Design the spindle that moves a micro servo's slider by 0.5 mm a turn, at up to 12,500 rpm and a peak of 4.3 N, which acts 3 mm off the axis and so bends the spindle too. From the front face of its 1 x 3 x 1 mm ball bearing, the slider's thread sweeps from 0.65 to 19.45 mm, a plain greased bore of 1.25 mm supports the spindle from 20 to 21 mm, and a gear with a 0.92 mm press bore sits from 21.5 to 22.7 mm. Two rings with 1 mm bores clamp the bearing and are crimped at 0.3 mm in front of that face and 2.675 mm behind it, the front one reaching to 0.6 mm and the rear one back to 4.3 mm; the spindle goes in from the gear's end, bearing end first, through a nut drilled to 1 mm, and 60,000 are needed a year.

Bending settles the thread: 4.3 N at 3 mm is 12.9 mN·m. One start at 0.5 pitch would leave an M1.2 core of 0.59 mm at about 650 MPa. Two starts at 0.25 pitch keep the lead and leave 0.89 mm at 185 MPa.

The part is cold-formed from stainless wire. Thread, grooves and the gear's knurl are rolled, which suits the volume and wastes little metal, and both journals are ground. No diameter exceeds 1.2 mm, so the whole spindle passes the front bore.

The rear journal is 0.99 mm, to pass both the nut and the bearing. It has two grooves 0.25 mm wide and 0.85 mm across for the crimps, and a tapered tip that leads it in. The thread starts at 0.6 mm, where its end backs the front ring, and stops at 19.6 mm. A plain 1.2 mm journal follows, and its step down to the 1 mm knurled seat stops the gear.

The part in build123d (millimetres):

```python
"""Lead screw. From the tip: the bearing's journal with two grooves, the thread, the front journal, and the gear's shoulder and knurl."""

from build123d import *

lead_in = 0.1  # chamfer of the gear's end
gear_x = 12.9
gear_w = 1
hub_l = 0.2
bearing_x = -9.6
bearing_w = 1
screw_d = 1.2
shoulder_x = bearing_x + bearing_w  # lengths along the screw count from here
journal_d, journal_l, tip_d, tip_l = 0.99, 5.7, 0.7, 1.2
seat_from = gear_x - shoulder_x
gear_seat_d = 1
screw_l = seat_from + gear_w + hub_l
neck_l = 1.8  # the rear ring's slim end, 1.5 across, which meets the bearing
thrust_ring_l = 0.6  # the front ring, also 1.5 across, as the bearing asks; such a shoulder on the screw would not pass the nut
crimp_w = 0.25
groove_d = 0.85
collar_crimp, ring_crimp = neck_l - crimp_w / 2, thrust_ring_l / 2  # from the faces that meet the bearing
grooves = (-bearing_w - collar_crimp, ring_crimp)


def turned(*outline):
    """A body of revolution about Z from its (radius, z) outline."""
    with BuildPart(mode=Mode.PRIVATE) as body:
        with BuildSketch(Plane.XZ):
            Polygon(*outline, align=None)
        revolve(axis=Axis.Z)
    return body.part


def sleeve(outside, bore, length):
    return turned((bore / 2, 0), (outside / 2, 0), (outside / 2, length), (bore / 2, length))


with BuildPart() as screw:
    with BuildSketch(Plane.XZ):
        Polygon((0, -journal_l), (tip_d / 2, -journal_l), (journal_d / 2, tip_l - journal_l), (journal_d / 2, thrust_ring_l),
                (screw_d / 2, thrust_ring_l), (screw_d / 2, seat_from), (gear_seat_d / 2, seat_from), (gear_seat_d / 2, screw_l),
                (0, screw_l), align=None)
    revolve(axis=Axis.Z)
    chamfer(screw.edges().sort_by(Axis.Z)[-1], lead_in)
    with Locations(*[(0, 0, z - crimp_w / 2) for z in grooves]):
        add(sleeve(screw_d, groove_d, crimp_w), mode=Mode.SUBTRACT)

result = screw.part
```
